A delivery robot's battery hangs low in its chassis, in a slot that is open to the back. This part carries it.
- Datum: underside of the 4 mm base plate, on the centre line, level with the drive axle; y runs back.
- Battery: 136 wide, 288 long, 95 high, 6.45 kg. Its underside lies 36.5 below the datum, its front end at y −55.5. It slides in and out from the back.
- The slot is 140 wide and ends at y −55.5, where the plate's edge stops the battery. It cuts the plate nearly in two, so its sides need tying together.
- M4 threads in the plate at x ±80, y −15, 100 and 218.
- Tips of other screws stick out 1 mm under the plate at x ±80, y ±40, 120 and 196.
- Room: back to y 234; x ±90 in the first 9 below the datum, then x ±80 down to 42 below it, as the rear castors swing beside it.
- Shocks of 2 g; mop water from below. 600 a year.

A trough in top-hat section does both jobs: it holds the battery and ties the two sides of the slot. It is 2 mm steel, laser-cut, given four bends and powder-coated.

Inside it is 138 mm wide, 1 mm clear on each side, so the battery is guided but slides freely. Both ends are open. The trough is 285.5 mm long, so the battery stands 2.5 mm out at the back, where it can be pressed forward.

At 2 g the battery weighs 127 N. Spread over the floor and spanning 138 mm, that bends the sheet with about 12 MPa, so 2 mm is ample.

The flanges reach out to x ±89 and lie flat under the plate. Each has three holes for its own screws, and four more of 4.5 mm that clear the tips of the other screws. Without those the flange couldn't seat.

The part in CadQuery (millimetres):

```python
"""Battery cradle. A trough under the base plate's slot, whose two sides it ties together.

z is measured from the floor: the plate's underside, the brief's datum, lies at z = 70.
"""

import cadquery as cq

SIDES = (-1, 1)
CLEAR = {3: 3.4, 4: 4.5, 5: 5.5, 6: 6.6, 8: 9, 10: 10.5}  # clearance holes, by thread
TONGUE_Y = 230
BASE_Z = 70
BRACKET_T = 2
WEB_SCREW_X = 80
WEB_FOOT_SCREWS = [(WEB_SCREW_X, s * y) for s in SIDES for y in (40, 120, 196)]
BATTERY, BATTERY_Z = (136, 288, 95), 33.5
PAD_GAP = 3.5
RETAINER_Y = 236
BATTERY_FRONT = RETAINER_Y - PAD_GAP - BATTERY[1]
CRADLE_X, CRADLE_END = BATTERY[0] / 2 + 1 + BRACKET_T, 89
CRADLE_SCREWS = [(s * WEB_SCREW_X, y) for s in SIDES for y in (-15, 100, 218)]


def both_sides(places):
    return [(s * x, y) for s in SIDES for x, y in places]


flange = BASE_Z - BRACKET_T
inside, outside = BRACKET_T, 2 * BRACKET_T  # bend radii

# Right half of the bent sheet, mirrored to the left
cradle = (
    cq.Workplane("XZ", origin=(0, BATTERY_FRONT, 0))
    .moveTo(0, BATTERY_Z - BRACKET_T)
    .hLineTo(CRADLE_X - outside)
    .tangentArcPoint((outside, outside))
    .vLineTo(flange - inside)
    .tangentArcPoint((inside, inside))
    .hLineTo(CRADLE_END)
    .vLineTo(BASE_Z)
    .hLineTo(CRADLE_X + inside)
    .tangentArcPoint((-outside, -outside))
    .vLineTo(BATTERY_Z + inside)
    .tangentArcPoint((-inside, -inside))
    .hLineTo(0)
    .close()
    .extrude(BATTERY_FRONT - TONGUE_Y)
    .mirror("YZ", union=True)
)

# its own screws, and room for the tips of the other screws
holes = (
    cq.Workplane("XY", origin=(0, 0, flange))
    .pushPoints(CRADLE_SCREWS + both_sides([(x, y) for x, y in WEB_FOOT_SCREWS if y > BATTERY_FRONT]))
    .circle(CLEAR[4] / 2)
    .extrude(BRACKET_T)
)

result = cradle.cut(holes)
```
